This is the left end of an expandable book rack, 60,000 a year, for dry rooms. Datum: outer face x = 0, x inward; rear face y = 0, front at minus y; shelf z = 0.

A scissor linkage lies behind y = 0. Its fixed rivet, a 3.7 mm tail on a 5.2 mm shoulder, is at x 13.5, z 171. Below it a follower with a 6.4 mm neck runs from z 52.9 to 150.3. The next plate's edge must stop against yours at x 25.

Books up to 300 mm tall put 30 N on your base and lean outward with 10 N at z 120. The base stands on two rubber strips, 90 x 5 x 1.6 mm, from x 2 to 92, centred at y −2.5 and −142.5. Between them the other end's base, 1.27 mm high, slides in to x 9.

Stay within 220 mm height, 165 mm depth and x 109.

The books' weight has to hold the plate down against 10 × 120 = 1,200 N·mm of lean. A foot 102 mm long centres 30 N at 49 mm from the strips' outer ends, which gives 1,470 N·mm.

One piece of 0.91 mm DC01 makes upright, foot and rear flange, pierced, cut and bent in a progressive die, then powder coated. At the foot's bend the lean gives 1,200 / (145 × 0.91² / 6) = 60 MPa. The upright is 190 mm high, well past the middle of a 300 mm file.

The foot's underside is at 1.6 mm, so the other base passes with about 0.3 mm to spare while the foot is empty. Under 30 N the foot sags about 0.65 mm and the two rub. Its tip is bevelled at 10° to a 0.3 mm edge, which lowers the step for books.

The flange ends at x 25 to form the stop. Its slot is 6.7 mm wide, from z 40 to 158.5, and clears the follower at both ends. The rivet hole is 4 mm, with room for the coat. A 5 mm hole in the foot takes the coating line's hook.

CAD program (OpenSCAD, mm):

```openscad
// Left end plate.

$fn = 96;

SHEET = 0.91;
BEND_R = 1.0;
BEND = BEND_R + SHEET;
PIVOT_Z = 171;
SLOT_W = 6.7;
TAIL_HOLE = 4;  // with room for the coat
END_TOP = 190;
END_DEPTH = 145;
END_CROWN_R = 45;
END_WAIST_R = 80;
END_WAIST_Z = 67;
END_TOE_R = 2;
END_INSET = 13.5;  // from the outer face to the rivets
END_FLANGE_W = 25;  // from the outer face to the flange's edge
END_FLANGE_BOTTOM = 21;
END_FLANGE_TOP_R = 14;
END_FLANGE_LOW_R = 9;
STEP_W = 11.5;
STEP_BOTTOM = 11.5;
STEP_R = 2.5;
END_SLOT = [40, 158.5];
RELIEF = 1;  // below the flange the sheet stops short of the bend
RELIEF_R = 0.5;
FOOT_L = 102;
FOOT_R = 10;
FOOT_MID = -END_DEPTH / 2;
RAMP_ANGLE = 10;  // each foot's top slopes down to a thin edge at its tip
RAMP_EDGE = 0.3;
HANG_HOLE = 5;  // takes the hook of the coating line
HANG_INSET = 8.5;
LEFT_LIFT = 1.6;
LEFT_FOOT_W = END_DEPTH;

eps = 0.01;

// Points of an arc about c, from angle a to angle b.
function arc(c, r, a, b, n = $fn / 2) =
    [for (i = [0:n]) let (t = a + (b - a) * i / n) c + r * [cos(t), sin(t)]];

// Points that round the corner p between its neighbours a and b.
function fillet(a, p, b, r) =
    let (
        u = (a - p) / norm(a - p),
        v = (b - p) / norm(b - p),
        half = acos(u * v) / 2,
        w = (u + v) / norm(u + v),
        mid = atan2(-w.y, -w.x),
        sweep = sign(cross(u, v)) * (90 - half)
    )
    arc(p + w * r / sin(half), r, mid + sweep, mid - sweep);

// The flat part of an end plate's upright, in y and z.
module end_upright(lift, foot_w) {
    // centres of the front edge's two tangent arcs, and the angle at which they meet
    crown = [END_CROWN_R - END_DEPTH, END_TOP - END_CROWN_R];
    waist = [
        crown.x - sqrt(pow(END_CROWN_R + END_WAIST_R, 2) - pow(crown.y - END_WAIST_Z, 2)),
        END_WAIST_Z
    ];
    turn = atan2(crown.y - waist.y, crown.x - waist.x);

    front = FOOT_MID - foot_w / 2;
    back = FOOT_MID + foot_w / 2;
    relief = [-BEND - RELIEF, STEP_BOTTOM];

    // centre of the toe's rounding, tangent to the waist and to the front
    toe_x = front + END_TOE_R;
    toe = [toe_x, waist.y - sqrt(pow(END_WAIST_R + END_TOE_R, 2) - pow(toe_x - waist.x, 2))];
    toe_turn = atan2(toe.y - waist.y, toe.x - waist.x);

    rotate([90, 0, 90])
        linear_extrude(SHEET)
            polygon(concat(
                [[front, lift + BEND], [back, lift + BEND]],
                fillet([back, lift + BEND], relief, [-BEND, STEP_BOTTOM], RELIEF_R),
                [[-BEND, STEP_BOTTOM], [-BEND, END_TOP]],
                arc(crown, END_CROWN_R, 90, 180 + turn),
                arc(waist, END_WAIST_R, turn, toe_turn),
                arc(toe, END_TOE_R, 180 + toe_turn, 180)
            ));
}

// The flat part of an end plate's flange, in x (from the outer face) and z, with the pivot hole and the slot under it.
module end_flange(inset, slot) {
    p = [
        [BEND, STEP_BOTTOM], [STEP_W, STEP_BOTTOM], [STEP_W, END_FLANGE_BOTTOM],
        [END_FLANGE_W, END_FLANGE_BOTTOM], [END_FLANGE_W, END_TOP], [BEND, END_TOP]
    ];

    rotate([90, 0, 0])
        linear_extrude(SHEET)
            difference() {
                polygon(concat(
                    [p[0]],
                    fillet(p[0], p[1], p[2], STEP_R),
                    fillet(p[1], p[2], p[3], STEP_R),
                    fillet(p[2], p[3], p[4], END_FLANGE_LOW_R),
                    fillet(p[3], p[4], p[5], END_FLANGE_TOP_R),
                    [p[5]]
                ));
                translate([inset, PIVOT_Z])
                    circle(d = TAIL_HOLE);
                hull()
                    for (z = [slot[0] + SLOT_W / 2, slot[1] - SLOT_W / 2])
                        translate([inset, z])
                            circle(d = SLOT_W);
            }
}

// The flat part of a foot, in x (from the outer face) and y.
module end_foot(lift, foot_w) {
    translate([0, FOOT_MID, lift])
        linear_extrude(SHEET)
            difference() {
                hull() {
                    translate([BEND, -foot_w / 2])
                        square([FOOT_L - FOOT_R - BEND, foot_w]);
                    for (side = [-1, 1])
                        translate([FOOT_L - FOOT_R, side * (foot_w / 2 - FOOT_R)])
                            circle(r = FOOT_R);
                }
                translate([FOOT_L - HANG_INSET, 0])
                    circle(d = HANG_HOLE);
            }
}

// A square bend about the origin, in the quarter of -x and +y; its ends reach eps into the flat sheets.
module bend_section() {
    polygon(concat(
        [[eps, BEND]],
        arc([0, 0], BEND, 90, 180),
        [[-BEND, -eps], [-BEND_R, -eps]],
        arc([0, 0], BEND_R, 180, 90),
        [[eps, BEND_R]]
    ));
}

module flange_bend() {
    translate([BEND, -BEND, STEP_BOTTOM])
        linear_extrude(END_TOP - STEP_BOTTOM)
            bend_section();
}

module foot_bend(lift, foot_w) {
    translate([BEND, FOOT_MID + foot_w / 2, lift + BEND])
        rotate([90, 0, 0])
            linear_extrude(foot_w)
                rotate(90)
                    bend_section();
}

module ramp(lift, foot_w) {
    slope = tan(RAMP_ANGLE);
    ramp_l = (SHEET - RAMP_EDGE) / slope;

    translate([FOOT_L, FOOT_MID + foot_w / 2 + eps, lift])
        rotate([90, 0, 0])
            linear_extrude(foot_w + 2 * eps)
                polygon([
                    [eps, RAMP_EDGE - eps * slope],
                    [eps, SHEET + eps],
                    [-ramp_l - eps / slope, SHEET + eps]
                ]);
}

lift = LEFT_LIFT;
foot_w = LEFT_FOOT_W;

difference() {
    union() {
        end_upright(lift, foot_w);
        flange_bend();
        end_flange(END_INSET, END_SLOT);
        foot_bend(lift, foot_w);
        end_foot(lift, foot_w);
    }
    ramp(lift, foot_w);
}
```
